Under each rotor of a spraying drone hangs a nozzle. The stem is the rigid pipe between a flexible rubber sleeve above and the nozzle's valve below. It also needs a point where trapped air can be bled.

Zero is the sleeve's lower end; up is positive.
- Sleeve: bore 13 mm, outside 22 mm, held on the stem by a clamp 7 mm wide, centred at +5.5 mm.
- Hose: 8 x 6 mm, coming down inside the sleeve, with an M10 x 1 union nut 12.4 mm across.
- Valve: M10 x 1 internal thread, 21 mm deep, sealing on its top face.
- Bleed screw: M3 x 5 with a flat seal 7 mm across.

Pressure is up to 6 bar, flow 1 L/min. Crop chemicals run through it, and the nozzle may strike plants or the ground. Plan for 2,400 a year.

All the connections are round and in line, so the stem is turned from 6061 and anodised against the chemicals. It is 82 mm long with a 4 mm bore, where 1 L/min flows at 1.3 m/s.

The sleeve is stretched over a 13.8 mm barb and meets the shoulder of the 15 mm body. Two grooves lie under the clamp, so the rubber sinks in and can't creep off.

Above it, still inside the sleeve, come the M10 x 1 thread for the union nut and a 7.2 mm hose barb with a tapered tip, a 1 mm rim and one groove, 4 mm wide, below it. The barb stretches the 6 mm hose, and the nut squeezes it there.

At the lower end an 18 mm thread enters the valve, whose top seals on the body's shoulder. Between thread and shoulder lies an undercut, 2 mm wide and 8.4 mm in diameter. Without it the two don't meet: a turned thread runs out about 1.5 mm short of the shoulder, and the plain 10 mm shank left there jams in the valve's thread. The undercut leaves a 2.2 mm wall round the bore. On the side of the body a milled flat, 7.5 mm across, seats the bleed screw's seal, and an M3 hole leads to the bore.

The model, in FreeCAD:

```python
"""Nozzle stem. z points up, and z = 0 lies 107 mm above the sleeve's lower end."""

import FreeCAD as App
import Part
from FreeCAD import Vector

STEM_D = 15
BARB_D = 13.8
SLEEVE_BORE = 13
SLEEVE_BOTTOM = -107
TAIL_THREAD_D, TAIL_THREAD, TAIL_BARB_D, TAIL_TOP = 10, (-94, -87), 7.2, -78  # the union nut squeezes the hose on the barb's cone
VALVE_TOP, VALVE_THREAD_D, VALVE_THREAD_L = -140, 10, 20  # the length includes the undercut
UNDERCUT_D, UNDERCUT_W = 8.4, 2  # the thread runs out in it, so that the valve's top reaches the shoulder
STEM_OUTSIDE = [(VALVE_THREAD_D - 1.4, VALVE_TOP - VALVE_THREAD_L), (VALVE_THREAD_D, VALVE_TOP - VALVE_THREAD_L + 0.7), (VALVE_THREAD_D, VALVE_TOP - UNDERCUT_W),
                (UNDERCUT_D, VALVE_TOP - UNDERCUT_W), (UNDERCUT_D, VALVE_TOP), (STEM_D, VALVE_TOP), (STEM_D, SLEEVE_BOTTOM),
                (BARB_D, SLEEVE_BOTTOM), (BARB_D, TAIL_THREAD[0] - 1.5), (SLEEVE_BORE - 1, TAIL_THREAD[0]), (TAIL_THREAD_D, TAIL_THREAD[0]), (TAIL_THREAD_D, TAIL_THREAD[1] - 0.6),
                (TAIL_THREAD_D - 1.2, TAIL_THREAD[1]), (TAIL_BARB_D, TAIL_THREAD[1]), (TAIL_BARB_D, TAIL_TOP - 4), (5.6, TAIL_TOP)]
STEM_BORE, BLEED_Z, BLEED_SEAT, BLEED_SPOT_D = 4, -128, 6, 7.5
BARB_GROOVE_W = 2  # grooves that the rubber sinks into, as (diameter, z)
STEM_GROOVES = [(12.4, -103.5), (12.4, -99.5), (6.2, -86), (6.2, -84)]  # the last two meet, and make one groove 4 mm wide


def half_section(outside, inside):
    """Half the section of a round piece about z, from rising lists of (diameter, z)."""
    points = [Vector(d / 2, 0, z) for d, z in outside + inside[::-1]]
    return Part.Face(Part.makePolygon(points + points[:1]))


def groove_section(groove, width):
    """A ring groove about z, given as (diameter of its floor, z of its middle)."""
    d, z = groove
    low, high = z - width / 2, z + width / 2
    return half_section([(d + 6, low), (d + 6, high)], [(d, low), (d, high)])


def revolve(section):
    return section.revolve(Vector(0, 0, 0), Vector(0, 0, 1), 360)


stem = revolve(half_section(STEM_OUTSIDE, [(STEM_BORE, VALVE_TOP - VALVE_THREAD_L), (STEM_BORE, TAIL_TOP)]))
for groove in STEM_GROOVES:
    stem = stem.cut(revolve(groove_section(groove, BARB_GROOVE_W)))
stem = stem.cut(Part.makeCylinder(BLEED_SPOT_D / 2, 2, Vector(BLEED_SEAT, 0, BLEED_Z), Vector(1, 0, 0)))
stem = stem.cut(Part.makeCylinder(1.5, BLEED_SEAT, Vector(0, 0, BLEED_Z), Vector(1, 0, 0)))

result = stem.removeSplitter()
Part.show(result)
```
